- Fixes the two legs of a tubular heater to a thin sheet-metal deck, and earths the heater's sheath to it.
- Datum: the deck's upper face, midway between the legs.
- Legs: 6.6 mm stainless tube, upright, at x ±13, y 0; they pass through 8 mm holes in the deck.
- Deck: M3 screws at x ±25, y 0. The raised flat is about 30 mm wide. An earth screw with an 8 mm head sits at x -50.
- Load: connectors are pushed onto the legs from below. The heater's own 200 g rests mostly on other supports.
- Deck at about 200 °C.
- It must slip over both legs before it is fixed to them.
- 60,000 a year.

Two demands pull apart: the flange must slide freely over the legs, yet end up tight and conductive. Collars that are crimped afterwards meet both, with no weld or loose part.

The plate is 1.2 mm stainless 430, 62 x 18 mm, pierced, drawn and blanked in a progressive die. That length takes the screws at ±25 mm and stays clear of the earth screw. Two collars rise 2 mm above the plate. They are drawn to a bore of 6.9 mm, which leaves 0.15 mm all round the tube, and are then pressed in to 6.3 mm, so they sink 0.15 mm into the sheath. Their walls thin to 0.6 mm, which makes them easy to close.

The neck so formed stops each leg from moving up or down when a connector is pushed on.

The part in FreeCAD (millimetres):

```python
"""Heater flange. The collars are drawn to FLANGE_BORE, slip over the legs, and are then crimped into them."""

import FreeCAD as App
import Part
from FreeCAD import Vector

SIDES = (-1, 1)
M3_HOLE = 3.4
STRIP_T = 1.2
LEG_X = 13
FLANGE_L = 62
FLANGE_W = 18
FLANGE_R = 3
FLANGE_SCREW_X = 25
FLANGE_COLLAR, FLANGE_BORE, CRIMP_D = 2, 6.9, 6.3
FLANGE_SCREWS = [Vector(i * FLANGE_SCREW_X, 0, 0) for i in SIDES]
neck = CRIMP_D

flange = Part.makeBox(FLANGE_L, FLANGE_W, STRIP_T, Vector(-FLANGE_L / 2, -FLANGE_W / 2, 0))
corners = [e for e in flange.Edges if abs(e.tangentAt(e.FirstParameter).z) > 0.99]
flange = flange.makeFillet(FLANGE_R, corners)
holes = [Part.makeCylinder(FLANGE_BORE / 2, STRIP_T, Vector(i * LEG_X, 0, 0)) for i in SIDES]
holes += [Part.makeCylinder(M3_HOLE / 2, STRIP_T, p) for p in FLANGE_SCREWS]
flange = flange.cut(holes)

inside = [(FLANGE_BORE / 2, STRIP_T), (neck / 2, STRIP_T + FLANGE_COLLAR / 3), (neck / 2, STRIP_T + FLANGE_COLLAR)]
profile = [(r + STRIP_T / 2, z) for r, z in inside] + inside[::-1]
points = [Vector(r, 0, z) for r, z in profile]
collar = Part.Face(Part.makePolygon(points + points[:1])).revolve(Vector(0, 0, 0), Vector(0, 0, 1), 360)
for i in SIDES:
    flange = flange.fuse(collar.translated(Vector(i * LEG_X, 0, 0)))

result = flange.removeSplitter()
Part.show(result)
```
